Motor and signal leads lie side by side on a robot's flat aluminium deck and must not wander into moving parts. This piece holds four of them: two of 6.5 mm at 18 mm each side of its middle, and two of 5 mm at 6 mm each side. The leads already have plugs on both ends, so they can't be threaded through. The deck has two M4 threads, 32 mm each side of the middle, in line across the leads. There is only light tugging from the leads, indoors and dry. Each robot takes three, so 60 a year.

Plugged leads can't go through closed holes, so I make a bridge that is open below. It is lowered over the leads and screwed down, and the deck closes each slot.

Sixty pieces a year don't pay for a mould, so it is printed from nylon powder in PA12, which is tough enough for a thin arch and needs no supports under the slots.

The bridge is 48 x 10 x 12 mm. Each slot is as wide as its lead, with a rounded top and a 0.5 mm bevel at the mouth to guide the lead in. The slots are deeper than the leads, so the screws can't crush a sheath. At least 1.7 mm of nylon is left over the large slots and 2.75 mm beside the outer ones. The feet are 3 mm thick and reach 5 mm past the screws.

The part in FreeCAD (millimetres):

```python
"""Lead clip. A bridge that is screwed down over the leads; the deck shuts each in its slot."""

import FreeCAD as App
import Part
from FreeCAD import Vector

CLEARANCE = {3: 3.4, 4: 4.5, 5: 5.5, 6: 6.6, 8: 9}
LEAD = 0.5  # lead-in chamfer at the mouth of each slot

MOTOR_LEAD, SIGNAL_LEAD = 6.5, 5  # across the sheath: 3 x 1.5 mm2; up to 8 screened cores
CLIP_SLOTS, CLIP_SCREW_Y = ((-18, MOTOR_LEAD), (-6, SIGNAL_LEAD), (6, SIGNAL_LEAD), (18, MOTOR_LEAD)), (-32, 32)  # y and size of each slot
CLIP_W, CLIP_FOOT, CLIP_H, CLIP_LEAD_Z, CLIP_BRIDGE = 10, 3, 12, 7, 48


def slot(y, d):
    """A slot along x, open at the bottom, with a lead-in."""
    x, r = -CLIP_W / 2, d / 2
    left, right = Vector(x, y - r, CLIP_LEAD_Z), Vector(x, y + r, CLIP_LEAD_Z)
    crown = Part.Arc(left, Vector(x, y, CLIP_LEAD_Z + r), right).toShape()
    sides = Part.makePolygon([
        right,
        Vector(x, y + r, LEAD),
        Vector(x, y + r + LEAD, 0),
        Vector(x, y - r - LEAD, 0),
        Vector(x, y - r, LEAD),
        left,
    ])
    return Part.Face(Part.Wire([crown] + sides.Edges)).extrude(Vector(CLIP_W, 0, 0))


foot = CLIP_SCREW_Y[1] + CLIP_W / 2
clip = Part.makeBox(CLIP_W, 2 * foot, CLIP_FOOT, Vector(-CLIP_W / 2, -foot, 0))
clip = clip.makeFillet(3, [e for e in clip.Edges if e.BoundBox.ZLength > CLIP_FOOT / 2])
bridge = Part.makeBox(CLIP_W, CLIP_BRIDGE, CLIP_H, Vector(-CLIP_W / 2, -CLIP_BRIDGE / 2, 0))
clip = clip.fuse(bridge).removeSplitter()

for y, d in CLIP_SLOTS:
    clip = clip.cut(slot(y, d))
for y in CLIP_SCREW_Y:
    clip = clip.cut(Part.makeCylinder(CLEARANCE[4] / 2, CLIP_FOOT, Vector(0, y, 0)))

result = clip
Part.show(result)
```
